In a finger exoskeleton, this shaft joins a bevel gear to the arm that pushes the finger. Distances are along the axis from the arm's mid-plane.

- Two flanged ball bearings, 3 mm bore: outer end faces at +7.6 and −26.6 mm, inner rings 4.6 mm across.
- The arm and the gear have 3 mm bores, each with an M3 set screw: the arm's at 0, the gear's at −5 mm. Their keys come in at right angles to each other.
- Stall torque: 0.48 N m from gear to arm, both ways.
- Tooth load: 87 N across the shaft at −9.5 mm, and 22 N thrust toward the arm, which the bearing at −26.6 must take.
- End play: 0.05 mm at most.
- The shaft goes in from the + side.
- Ten a year.

The tooth load falls midway between bearings 31 mm apart, so it bends the shaft by 87 × 31 / 4 = 674 N mm. In a 3 mm round that is 254 MPa, and much the same at the gear's flat; the torque adds about 90 MPa of shear in the round and 130 MPa at the flats. Soft steel would be close to yield, so the shaft is turned from hardened and tempered 42CrMo4.

A head 4.5 mm across stops on the near inner ring without touching the shield. Near the other end is a 2.3 mm groove for an E-clip. The thrust pulls the clip against the far bearing. The groove leaves room for a shim of about 0.3 mm, picked at assembly in steps of 0.05 mm from 0.1 mm up. Shaft and bearing seats can easily be 0.2 mm out together; if they take that much of the room, 0.1 mm is left, and the thinnest shim still goes in. This keeps the end play under 0.05 mm. Beyond 0.2 mm no shim goes in and the play can reach 0.1 mm, and beyond 0.3 mm the clip doesn't go in either. With room for a shim of only 0.15 mm, these limits would lie at 0.05 and 0.15 mm, which the parts can easily pass.

Two flats, 4 mm long and 0.4 mm deep, take the set screws. They stand square to each other, as the keys do, with 1 mm of full round between them. The tip is chamfered to enter the bearings.

CAD program (CadQuery, mm):

```python
"""J1 shaft, along z. The origin is under its head, at +7.6 mm from the arm's mid-plane, and the shaft runs down from there; the arm is called beam in the names below.
Its head and a boss on the arm hold the near bearing's inner ring between them without float; E-clip and shim lead the gear's thrust into the far bearing, whose flange bears it.
Its two flats stand square to each other, as the keys of the set screws do."""

import cadquery as cq

SHAFT_D = 3
FLAT_AT = 1.1
FLAT_L = 4
FLANGED_BEARING = dict(bore=3, outer=8, width=3, ring=4.6, flange=9.2, lip=0.6)  # MF83ZZ
LEAD_IN = 0.3
GEAR_MOUNTING = 12.5
GEAR_SCREW_AT = 10
CHEEK_T = 3
STOP_CHEEK_T = 4
BEAM_W = 5
MOTOR_Y = -BEAM_W / 2 - GEAR_MOUNTING
CLEVIS_INSIDE = (-23, 3)
CLEVIS_OUTSIDE = (CLEVIS_INSIDE[0] - CHEEK_T, CLEVIS_INSIDE[1] + STOP_CHEEK_T)
CLIP_D, CLIP_T, CLIP_PLAY, SHAFT_HEAD, SHAFT_CENTRE_D = 2.3, 0.6, 0.05, (4.5, 1), 2.2  # DIN 6799
SHIM_T = 0.3  # the middle size: with shaft and seats 0.2 out together, the thinnest shim, 0.1, still goes in


def turned(profile):
    """Revolves (diameter, z) corners about z."""
    return cq.Workplane("XZ").polyline([(d / 2, z) for d, z in profile]).close().revolve(360, (0, 0), (0, 1))


J1_HEAD_Y = CLEVIS_OUTSIDE[1] + FLANGED_BEARING["lip"]
J1_GRIP = J1_HEAD_Y - CLEVIS_OUTSIDE[0] + FLANGED_BEARING["lip"] + SHIM_T - CLIP_PLAY
BEAM_FLAT, GEAR_FLAT = (y - J1_HEAD_Y for y in (0, MOTOR_Y + GEAR_SCREW_AT))
J1_PROFILE = [(SHAFT_HEAD[0] - 0.4, SHAFT_HEAD[1]), (SHAFT_HEAD[0], SHAFT_HEAD[1] - 0.2), (SHAFT_HEAD[0], 0), (SHAFT_D, 0), (SHAFT_D, -J1_GRIP), (CLIP_D, -J1_GRIP),
              (CLIP_D, -J1_GRIP - CLIP_T - CLIP_PLAY), (SHAFT_D, -J1_GRIP - CLIP_T - CLIP_PLAY), (SHAFT_D, -J1_GRIP - 1.7), (SHAFT_D - 2 * LEAD_IN, -J1_GRIP - 2)]

shaft = turned([(0, SHAFT_HEAD[1] - SHAFT_CENTRE_D / 2), (SHAFT_CENTRE_D, SHAFT_HEAD[1]), *J1_PROFILE, (0, J1_PROFILE[-1][1])])
shaft = shaft.cut(cq.Workplane("XY", origin=(-FLAT_AT - SHAFT_D / 2, 0, BEAM_FLAT)).box(SHAFT_D, SHAFT_D, FLAT_L))
shaft = shaft.cut(cq.Workplane("XY", origin=(0, -FLAT_AT - SHAFT_D / 2, GEAR_FLAT)).box(SHAFT_D, SHAFT_D, FLAT_L))

result = shaft
```
